The pan motor of a small camera head stands 72.9 mm from the axis it turns, and a row of flat gears bridges the distance. This idler fills both middle places. It turns on a fixed 4 mm steel pin that rises 5.5 mm from a flat face. Its neighbours have module 0.6 teeth at 20 degrees, from 0.5 to 5 mm above that face: a 45-tooth gear 27 mm away on one side, and on the other either an equal gear at 27 mm or an 18-tooth pinion at 18.9 mm. The covered room is 30 mm wide and 5.7 mm high. A clutch limits the last gear to 0.75 N m at 10 rpm, in either direction. The room is sealed and dry. The head rolls right round, so the cover can also lie underneath. For 100 heads a year, 200 idlers are needed.

Both centre distances give the same answer, 45 teeth, so one part serves both places. The tip diameter is 28.2 mm in a 30 mm room.

The tooth force is 0.75 N m / 13.5 mm = 56 N. Over a 4.5 mm face that is about 52 MPa at the root, which brass carries.

An idler's pin feels the force of both meshes, 112 N. On a 4 mm pin and 4.9 mm of bore, the pressure is 5.7 MPa at a very low speed, so brass runs directly on the steel pin and needs no bearing. The bore is 4.03 mm for a free fit.

On the underside an 8 mm boss stands 0.4 mm proud. With the cover on top, it holds the teeth within 0.1 mm of their neighbours' height, and only this small ring can rub on the face below. With the head upside down, the idler drops 0.8 mm onto the cover, 0.7 mm past its neighbours' height, and rubs there with its flat side, pressed only by its own weight of 0.2 N. The teeth then mesh over 3.8 mm, which raises the root stress to about 62 MPa, and 4.7 mm of bore stays on the pin, at 6.0 MPa. Brass carries both. I turn the blank and hob it; the rest stays a plain disc.

The model, in FreeCAD:

```python
"""Pan idler. z = 0 is the underside of its teeth, 0.5 mm above the flat face that the pin stands in."""

import math
import FreeCAD as App
import Part
from FreeCAD import Vector

PAN_MODULE = 0.6
PAN_TEETH = 45
PAN_GEAR_W = 4.5


def polar(radius, angle):
    return Vector(radius * math.cos(math.radians(angle)), radius * math.sin(math.radians(angle)), 0)


def flank(module, teeth, radius, backlash, pressure_angle=20):
    """Half the angle that an involute tooth takes at that radius."""
    pressure, pitch_r = math.radians(pressure_angle), module * teeth / 2
    here = math.acos(min(1, pitch_r * math.cos(pressure) / radius))
    return math.degrees((math.pi * module / 2 - backlash) / 2 / pitch_r + math.tan(pressure) - pressure - math.tan(here) + here)


BACKLASH = 0.08  # of each gear, in modules


def spur_gear(module, teeth, width):
    """A solid spur gear that stands on z = 0; one tooth points along +x."""
    pitch_r = module * teeth / 2
    root, tip, middle = pitch_r - 1.25 * module, tip_r(module, teeth), pitch_r + 0.1 * module
    edges = []
    for k in range(teeth):
        def on(r, side, step=0):
            return polar(r, (k + step) * 360 / teeth + side * flank(module, teeth, r, BACKLASH * module))

        edges += [
            Part.Arc(on(root, -1), on(middle, -1), on(tip, -1)).toShape(),
            Part.Arc(on(tip, -1), polar(tip, k * 360 / teeth), on(tip, 1)).toShape(),
            Part.Arc(on(tip, 1), on(middle, 1), on(root, 1)).toShape(),
            Part.LineSegment(on(root, 1), on(root, -1, 1)).toShape(),
        ]
    return Part.Face(Part.Wire(edges)).extrude(Vector(0, 0, width))


def tip_r(module, teeth):
    return module * (teeth + 2) / 2


gear = spur_gear(PAN_MODULE, PAN_TEETH, PAN_GEAR_W)
hub = Part.makeCylinder(4, 0.4, Vector(0, 0, -0.4))
bore = Part.makeCylinder(2.015, PAN_GEAR_W + 2, Vector(0, 0, -1))

result = gear.fuse(hub).cut(bore).removeSplitter()
Part.show(result)
```
